Two body covers of a reception robot meet at knee height, one above the other, each split into a front and a back half. One rib on each side of the central column holds all four edges there.

Datum: the column's axis at the height of the seam; x outward, y rearward, z up.
- Column: flat outer face at x 57, y ±20, with vertical T-slots at y ±10 for M4 nuts.
- Front covers: seats in the plane y -92, screws at x 30, z ±30, driven from behind into the covers.
- Back covers: seats in the plane y 58, M4 screws at x 44, z ±30, driven from outside.
- A circuit board with M3 standoffs on a 56 × 40 pattern, centred at y -54, z 0, on the side facing the column's middle.
- A visitor may push a cover with 70 N; beyond that the robot moves.
- 600 a year, for left and right sides.

One part has to reach both ways from the column, so I bend a channel: a web 150 mm long against the column and a flange at each end for the covers. It is 2.28 mm 5052 aluminium, laser cut, with inner bend radii of one thickness.

At 84 mm high it takes the screws of both covers, 30 mm above and below the seam, so the two edges can't drift apart. It is the same above and below its middle, so the left rib turned over is the right one.

The front flange has 4.5 mm clearance holes, since those screws bite in the covers. The back flange and the board's four places have holes for clinch nuts, because nobody can hold a nut there.

A sideways push on a front cover is the worst. The two ribs share the 70 N, and 35 N bends each web over the 82 mm to its nearer slot screw: 2,870 N mm on about 69 mm³, some 42 MPa, far below yield.

The model, in CadQuery:

```python
"""Knee rib. Its origin is on the column's axis, at its middle height."""

import cadquery as cq

SHEET = 2.28
CLEAR = {2.5: 2.9, 3: 3.4, 4: 4.5, 5: 5.5, 6: 6.6}
CLINCH = {3: 4.2, 4: 5.4}

UPRIGHT_X, UPRIGHT, SLOT_APART = 47, (20, 40), 20
UPRIGHT_OUT = UPRIGHT_X + UPRIGHT[0] / 2
RIB_X = {-1: 30, 1: 44}  # screws of the front and of the back shells
FUSE_HOLES = (56, 40)
FUSE_Y = -54

levels, front, back = (470, 530), -92, 58  # heights of the screws, reach in front and behind
heights, out = [z - sum(levels) / len(levels) for z in levels], UPRIGHT_OUT + SHEET

# The section of a bent sheet. Its inner bend radius is one thickness.
part = (
    cq.Workplane("XY")
    .moveTo(RIB_X[-1] - 8, front)
    .lineTo(out - 2 * SHEET, front)
    .tangentArcPoint((2 * SHEET, 2 * SHEET))
    .lineTo(out, back - 2 * SHEET)
    .tangentArcPoint((-2 * SHEET, 2 * SHEET))
    .lineTo(RIB_X[1] - 8, back)
    .lineTo(RIB_X[1] - 8, back - SHEET)
    .lineTo(out - 2 * SHEET, back - SHEET)
    .tangentArcPoint((SHEET, -SHEET))
    .lineTo(out - SHEET, front + 2 * SHEET)
    .tangentArcPoint((-SHEET, -SHEET))
    .lineTo(RIB_X[-1] - 8, front + SHEET)
    .close()
    .extrude(heights[-1] + 12, both=True)
)

slot_holes = cq.Workplane("YZ").rarray(SLOT_APART, 1, 2, 1).circle(CLEAR[4] / 2).extrude(300)
front_holes = cq.Workplane("XZ").pushPoints([(RIB_X[-1], z) for z in heights]).circle(CLEAR[4] / 2).extrude(300)
back_holes = cq.Workplane("XZ").pushPoints([(RIB_X[1], z) for z in heights]).circle(CLINCH[4] / 2).extrude(-300)
fuse_holes = cq.Workplane("YZ", origin=(0, FUSE_Y, 0)).rarray(*FUSE_HOLES, 2, 2).circle(CLINCH[3] / 2).extrude(300)

result = part.cut(slot_holes).cut(front_holes).cut(back_holes).cut(fuse_holes)
```
